At the rear of a network jack, this piece guides eight wires into forked contacts as a 110-style tool punches them in, and closes the housing. Datum: centre of the housing's rear rim; y rearward, z up.

- Wires: 22 to 26 AWG, laid along z, seated at about y 1.7, entering from the middle; four twisted pairs to part.
- Forks: 0.4 mm thick, 3.2 wide narrowing to 2.0 at their tips, y 3.7; at x ±2.54, z ±5.15 and x ±5.08, z ±6.35.
- Housing: rim 17.0x18.2 outside, 15.0x16.0 inside; side windows y -5.1 to -3.4, 7.0 high.
- Board: back at y -4.0, backed by posts at its corners, must not rattle; 11.4 wide over its middle 7.4 of height. Solder joints stand 0.7 high within x ±4, z 1.5 to 4.3.
- The punching blow goes into the rim.
- V-0; 2,000,000 a year.

Two rows of towers rise 6.3 mm from a 1.2 mm flange. The flange is the floor of the wire slots, the anvil for the tool's cutter and the face that passes the blow to the rim. Slots are 0.8 mm wide and flare at the top, which leaves a pointed post between the two wires of each pair to split the twist. Small pips on the cable's side narrow each slot to 0.6 mm over a seated wire.

The fork pockets taper from 0.9 mm at the mouth to 0.6 at the end: easy to enter, yet close enough to back the arms.

Two side hooks snap into the windows, and a 10° slope on each barb draws the flange onto the rim. They bend by about 0.38 mm, roughly 5 % strain, so the material is PC V-0 and the roots are rounded. With plain inner faces the hooks would catch on the board: the barbs bend in 0.38 mm at 3.5 mm from the root, which swings the tips, at 5.0 mm, in by about 0.6 mm, and the board's edge would be only 0.45 mm away. So each arm's inner face is bevelled from y -3 to the tip, by 0.4 mm at the tip, which leaves about 0.2 mm clear there. Four pointed studs, 0.35 mm high in a 0.2 mm gap, crush against the board's corners and take up the play. The block is injection moulded along the towers, with a slide for each hook.

CAD program (build123d, mm):

```python
"""Terminal block. Origin: the middle of the face that lies on the housing's rim."""

from math import radians, tan
from build123d import *

DRAFT = 0.5
SLOPE = tan(radians(DRAFT))
EDGE_R, BREAK_R = 0.3, 0.2
PLAY = 0.1
BODY_W = 17.0
BODY_H = 18.2
SEAM_Y = 20.5
WALL, BAY_W, BAY_H = 1.0, 15.0, 16.0
WINDOW_Y, WINDOW_L, WINDOW_H = 15.4, 1.7, 7.0
SEAT_W = 1.2
FLANGE_T = 1.2
BAR_L, BAR_Z, BAR_END_Z, LEDGE_L = 3.0, 3.5, 4.8, 0.8
CORE_D, CORE_Z = 1.0, 6.2
STUD_L, STUD_D, STUD_TIP, CRUSH = 0.2, 0.5, 0.2, 0.15  # pointed studs that are crushed against the board
TOWER_W, TOWER_T, TOWER_L, TOWER_Z, TOWER_R = 16.0, 4.0, 6.3, 5.75, 0.4
WIRE_PITCH, SLOT_W, GAP_W, GAP_DEEP = 2.54, 0.8, 1.4, 3.5  # 110-style slots, wider than 22 AWG copper
FLARE_W, FLARE_L, FLARE_R = 1.9, 1.0, 1.5
PIP, PIP_R, PIP_L, PIP_Y, PIP_Z = 0.1, 0.3, 0.8, 2.45, 4.2  # pips on the cable's side, which close over a seated wire
ARM_T, ARM_TIP, ARM_R, BARB, BARB_LAND, BARB_ANGLE = 1.05, 0.95, 0.4, 0.35, 0.3, 10  # hooks
BEVEL, BEVEL_Y = 0.4, -3.0  # on the arms' inner faces, so that the tips clear the board's edge as the hooks bend
IDC_W, IDC_TOP, IDC_L, IDC_T, IDC_STAGGER = 3.2, 2.0, 7.7, 0.4, 0.6
SHEATH_MOUTH, SHEATH_PLAY = 0.9, 0.15
WAIST_W = 11.4
BOARD_BACK = SEAM_Y - BAR_L - LEDGE_L - STUD_L
SLOT_X = [k * WIRE_PITCH for k in (-2, -1, 1, 2)]
IDC_AT = {n: (x, side * (TOWER_Z + (IDC_STAGGER if abs(x) > WIRE_PITCH else -IDC_STAGGER)))
          for side, row in ((1, (1, 2, 7, 8)), (-1, (3, 6, 5, 4))) for n, x in zip(row, SLOT_X)}
PIP_AT = [(x, side * PIP_Z) for x in SLOT_X for side in (-1, 1)]


def across(y):
    """The plane square to the plug's axis, facing forward; its coordinates are x and z."""
    return Plane.XZ.offset(-y)


def mirrored(half):
    """An outline from its half with positive first coordinates."""
    return [*half, *((-u, v) for u, v in reversed(half))]


def drafted(start, end, width, low, high, x=0):
    """A prism along y that narrows by the draft from start to end."""
    with BuildPart() as prism:
        with BuildSketch(across(start)), Locations((x, (low + high) / 2)):
            Rectangle(width, high - low)
        extrude(amount=start - end, taper=DRAFT)
    return prism.part


def sheaths():
    """The terminal block's pockets for the IDC blades: wide at the mouth, and close enough at the end to back the arms."""
    with BuildPart() as room:
        for at in IDC_AT.values():
            with BuildSketch(across(-BAR_L)), Locations(at):
                Rectangle(IDC_W + 2 * SHEATH_PLAY, SHEATH_MOUTH)
            with BuildSketch(across(BOARD_BACK + IDC_L + 2 * PLAY - SEAM_Y)), Locations(at):
                Rectangle(IDC_TOP + 2 * SHEATH_PLAY, IDC_T + 2 * PLAY)
            loft()
        for x, z in PIP_AT:  # ribs on the core, which form the pips' undersides
            add(drafted(-BAR_L, PIP_Y, SLOT_W + 1.5 * PLAY, z - PIP_L, z + PIP_L, x))
        with BuildSketch(across(-BAR_L)), GridLocations(0, 2 * CORE_Z, 1, 2):  # pins that core the middle of each row
            Circle(CORE_D / 2)
        extrude(amount=-BAR_L - PIP_Y, taper=DRAFT)
    return room.part


def tower_row():
    """Six posts round four wire slots; the pointed ones split the pairs. The flange is the slots' floor, and the anvil for the tool's cutter."""
    end = FLANGE_T + TOWER_L
    neck = end - FLARE_L
    with BuildPart() as row:
        with BuildSketch() as plan:
            Polygon(*mirrored([(TOWER_W / 2, FLANGE_T), (TOWER_W / 2 - TOWER_L * SLOPE, end)]), align=None)
            with Locations(*((x, 0) for x in SLOT_X)):
                Polygon(*mirrored([(SLOT_W / 2, FLANGE_T), (SLOT_W / 2 + TOWER_L * SLOPE, neck), (FLARE_W / 2, end)]), align=None, mode=Mode.SUBTRACT)
            Polygon(*mirrored([(GAP_W / 2, end - GAP_DEEP), (GAP_W / 2 + GAP_DEEP * SLOPE, end)]), align=None, mode=Mode.SUBTRACT)
            fillet(plan.vertices().filter_by_position(Axis.Y, neck - PLAY, neck + PLAY), FLARE_R)
            fillet(plan.vertices().group_by(Axis.Y)[-1], TOWER_R)
        extrude(amount=TOWER_T, both=True)
        add(drafted(FLANGE_T, end + 1, BODY_W, -TOWER_T / 2, TOWER_T / 2), mode=Mode.INTERSECT)
        fillet([e for e in row.edges() if abs(e.center().Z) > 1 and e.center().Y > FLANGE_T + PLAY], BREAK_R)
    return row.part


def hook():
    """A tapered arm with rounded roots; the barb's sloping back draws the block onto the housing's rim."""
    inside, lean = BAY_W / 2, tan(radians(BARB_ANGLE))
    arm, catch, point = inside - ARM_R, WINDOW_Y + WINDOW_L - SEAM_Y, WINDOW_Y + PLAY - SEAM_Y
    with BuildPart() as part:
        with BuildSketch() as side:
            Polygon((arm - ARM_T - WALL, PLAY), (arm - ARM_T - WALL, 0), (arm - ARM_T, 0), (arm - ARM_TIP, BEVEL_Y),
                    (arm - ARM_TIP + BEVEL, point), (inside - 2 * PLAY, point),
                    (inside + BARB, catch - BARB * lean - BARB_LAND), (inside + BARB, catch - BARB * lean), (arm, catch + ARM_R * lean),
                    (arm, 0), (inside + PLAY, 0), (inside + PLAY, PLAY), align=None)
            fillet(side.vertices().filter_by(lambda v: abs(v.Y) < PLAY / 2 and arm - ARM_T - PLAY < v.X < inside), ARM_R)
        extrude(amount=WINDOW_H / 2 - 2 * PLAY, both=True)
    return part.part


side, top = BAY_W / 2 - PLAY, BAY_H / 2 - PLAY
with BuildPart() as block:
    with BuildSketch(across(FLANGE_T)):
        RectangleRounded(BODY_W, BODY_H, EDGE_R)
    extrude(amount=FLANGE_T)
    fillet(block.edges().filter_by(Plane.XZ), BREAK_R)
    with Locations((0, 0, -TOWER_Z), (0, 0, TOWER_Z)):
        add(tower_row())
    with BuildSketch(across(0)):  # bars that centre the block and sheathe the blades
        Polygon(*mirrored([(WAIST_W / 2, BAR_Z), (side, BAR_END_Z), (side, top)]), align=None)
        mirror(about=Plane.XZ)
    extrude(amount=BAR_L, taper=DRAFT)
    with BuildSketch(across(-BAR_L)), GridLocations(0, 2 * top - WALL - PLAY, 1, 2):  # ledges that clear the solder joints
        Rectangle(2 * side - PLAY, WALL)
    extrude(amount=LEDGE_L)
    with Locations(across(-BAR_L - LEDGE_L)), GridLocations(2 * side - SEAT_W, 2 * top - SEAT_W, 2, 2):  # studs, opposite the housing's posts
        Cone(STUD_D / 2, STUD_TIP / 2, STUD_L + CRUSH, align=(Align.CENTER, Align.CENTER, Align.MIN))
    add([hook(), hook().mirror(Plane.YZ)])
    add(sheaths(), mode=Mode.SUBTRACT)
    with Locations(*((x, PIP_Y, z) for x, z in PIP_AT)), GridLocations(SLOT_W + 2 * (PIP_R - PIP), 0, 2, 1):
        Cylinder(PIP_R, PIP_L)

result = block.part
```
